Design the top closure of a small spring-return air cylinder, 37.8 mm in diameter; 800 a year. Zero is the cylinder's rim, up positive. Below it lie an M36 × 1 thread to −8.5 and a 34.5 mm bore from −9; a loose cup's edge stands at −11.2. A spring, 21 mm outside with 3.2 mm wire, pushes up at +4 with 410 N. The piston's 7.9 mm rod reaches −3.5 and lifts 0.5 against an M6 × 0.5 hollow stop screw ending at −3.0. The rod carries a 1.5 mm O-ring at −5.5 (groove 2 wide, floor 5.56) and needs a plastic guide, 10 mm outside and 3.5 long. Air, up to 6.2 bar, enters through a 1/8 NPT fitting into the rod. The room over the piston must breathe. An M4 × 0.5 sensor must see the piston's rim, 13.5 mm off the axis at −12.5.

Everything on the axis shares one stepped hole, so the cap is turned, in 6061-T6, and anodised with its threads masked.

From the top come the tapered 1/8 NPT thread, the M6 thread for the stop screw, an 8.2 mm bore that squeezes the rod's ring by 12%, and a 10 mm seat for the guide. The ring enters over a rounded 20° lead-in, and its whole groove lies beyond that.

An annular groove, 13.3 to 21.8 mm, takes 15 mm of the spring's length into the cap and so keeps the actuator short. Still 6.5 mm of roof remains over it.

The cap seats on the cylinder's rim. A plain 34.45 mm pilot under the thread centres it, because a thread alone would let the rod's bores sit off the axis. It ends at −11, clear of the cup.

Two 5 mm blind holes take a pin spanner, and a 2 mm vent starts in one of them. The sensor's hole goes right through, 13.5 mm off the axis.

CAD program (build123d, mm):

```python
"""Cap. It seats on the cylinder's rim; a plain pilot under the thread centres it."""

from math import radians, tan
from build123d import *

BREAK, LEAD_IN, LEAD_ANGLE = 0.3, 0.8, 20       # broken edges; lead-ins that O-rings pass
SNUG, PLAY, CLEAR = 0.05, 0.1, 0.3              # off a shaft that centres, that slides, that must not touch
RELIEF_W = 2
RELIEF_DEEP = 0.75
THREAD_START = 0.7
POINT = 140
LIP_Z = 25
FOIL = 0.12
PLIES = 2
BONNET_T = 4.5
BUSH_D = 10
GUIDE_L = 3.5
BONNET_NUT_HEX = 6
BONNET_NUT_SHANK = 7.2
COUPLING_H = 27.5
ACTUATOR_D = 37.8
CYLINDER_H = 37
CAP_H, CAP_R, CAP_HOLES_AT, SPANNER_D, SPANNER_DEEP = 10.5, 1.5, 13.5, 5, 2.5
SENSOR_D = 4
SENSOR_TAPPED = 8
CAP_VENT_D = 2
NPT_D = 10.15
NPT_CORE = 8.83
NPT_TAPER = 1 / 16
NPT_THREADED = 8
NPT_DEEP = 9.5
SHOULDER_Z = 10
DIVIDER_BORE = 34.5
CAP_THREAD = 36
CAP_THREADED = 7.5
CAP_SHANK = 11
PISTON_T = 4
DIVIDER_T = 4
AIR_GAP = 1
ROD_D = 8
CAP_BORE_L = 8.5
ADJUSTER_D = 6
SPRING_L = 22
SPRING_GROOVE = (13.3, 21.8)
ROD_BORE = ROD_D - PLAY + CLEAR
FLARE = 2 * LEAD_IN * tan(radians(LEAD_ANGLE))
BONNET_Z = LIP_Z + PLIES * FOIL
BONNET_NUT_Z = BONNET_Z + BONNET_T
COUPLING_Z = BONNET_NUT_Z + BONNET_NUT_SHANK + BONNET_NUT_HEX
CYLINDER_Z = COUPLING_Z + COUPLING_H
DIVIDER_Z = CYLINDER_Z + SHOULDER_Z
UPPER_Z = DIVIDER_Z + DIVIDER_T + AIR_GAP
SPRING_Z = UPPER_Z + PISTON_T
CAP_Z = CYLINDER_Z + CYLINDER_H
SPRING_ROOF = SPRING_Z + SPRING_L - CAP_Z
UP = (Align.CENTER, Align.CENTER, Align.MIN)


def rod(d, z0, z1, mode=Mode.ADD):
    with Locations((0, 0, z0)):
        Cylinder(d / 2, z1 - z0, align=UP, mode=mode)


def bore(d, z0, z1):
    rod(d, z0, z1, Mode.SUBTRACT)


def turned(*points, mode=Mode.ADD):
    """Revolves a half section, given as (diameter, z)."""
    with BuildSketch(Plane.XZ) as half:
        Polygon(*[(d / 2, z) for d, z in points], align=None)
    revolve(half.sketch.faces(), Axis.Z, mode=mode)


def groove(inner, outer, z0, z1):
    with BuildPart() as ring:
        rod(outer, z0, z1)
        bore(inner, z0, z1)
    add(ring.part, mode=Mode.SUBTRACT)


def point_length(d):
    return d / 2 / tan(radians(POINT / 2))


def drilled(d, deep):
    """A blind hole down from z = 0, with the drill's point."""
    with BuildPart() as drill:
        turned((0, 0), (d, 0), (d, -deep), (0, -deep - point_length(d)))
    add(drill.part, mode=Mode.SUBTRACT)


def rims(piece, *places):
    """The circular edges at each (diameter, z)."""
    return [e for e in piece.edges().filter_by(GeomType.CIRCLE)
            if any(abs(2 * e.radius - d) + abs(e.arc_center.Z - z) < 0.001 for d, z in places)]


def threaded_shank(piece, d, length, start=THREAD_START):
    """A male thread down from z = 0, with its relief and start."""
    rod(d - 2 * RELIEF_DEEP, -RELIEF_W, 0)
    rod(d, -length, -RELIEF_W)
    chamfer(rims(piece, (d, -length)), start)


def pipe_taper(d, deep):
    """A 1 in 16 hole down from the cap's top."""
    turned((0, CAP_H), (d, CAP_H), (d - deep * NPT_TAPER, CAP_H - deep), (0, CAP_H - deep), mode=Mode.SUBTRACT)


pilot, mouth, roof = DIVIDER_BORE - SNUG, GUIDE_L - CAP_SHANK, CAP_BORE_L - CAP_SHANK
with BuildPart() as cap:
    rod(ACTUATOR_D, 0, CAP_H)
    fillet(rims(cap, (ACTUATOR_D, CAP_H)), CAP_R)
    threaded_shank(cap, CAP_THREAD, CAP_THREADED, (CAP_THREAD - pilot) / 2)
    rod(pilot, -CAP_SHANK, -CAP_THREADED)
    groove(*SPRING_GROOVE, -CAP_SHANK, SPRING_ROOF)
    bore(ADJUSTER_D, -CAP_SHANK, CAP_H)
    bore(BUSH_D, -CAP_SHANK, mouth)
    with BuildSketch(Plane.XZ) as seal_bore:    # the rod's O-ring enters over a rounded lead-in
        Polygon((0, mouth), ((ROD_BORE + FLARE) / 2, mouth), (ROD_BORE / 2, mouth + LEAD_IN), (ROD_BORE / 2, roof), (0, roof), align=None)
        fillet(seal_bore.vertices().group_by(Axis.Y)[1], BREAK)
    revolve(axis=Axis.Z, mode=Mode.SUBTRACT)
    pipe_taper(NPT_CORE, NPT_DEEP)
    pipe_taper(NPT_D, NPT_THREADED)
    with Locations((0, 0, CAP_H)):
        with Locations((0, CAP_HOLES_AT), (0, -CAP_HOLES_AT)):
            drilled(SPANNER_D, SPANNER_DEEP)
        with Locations((0, CAP_HOLES_AT)):      # vents the spring room
            bore(CAP_VENT_D, -CAP_H - CAP_SHANK, 0)
        with Locations((CAP_HOLES_AT, 0)):      # an M4 x 0.5 inductive sensor, 30 long, screws through to the piston's rim
            bore(SENSOR_D, -SENSOR_TAPPED, 0)
            bore(SENSOR_D + PLAY, -CAP_H - CAP_SHANK, -SENSOR_TAPPED)
    chamfer(rims(cap, (NPT_D, CAP_H), (SPANNER_D, CAP_H), (SENSOR_D, CAP_H), (pilot, -CAP_SHANK)), BREAK)

result = cap.part
```
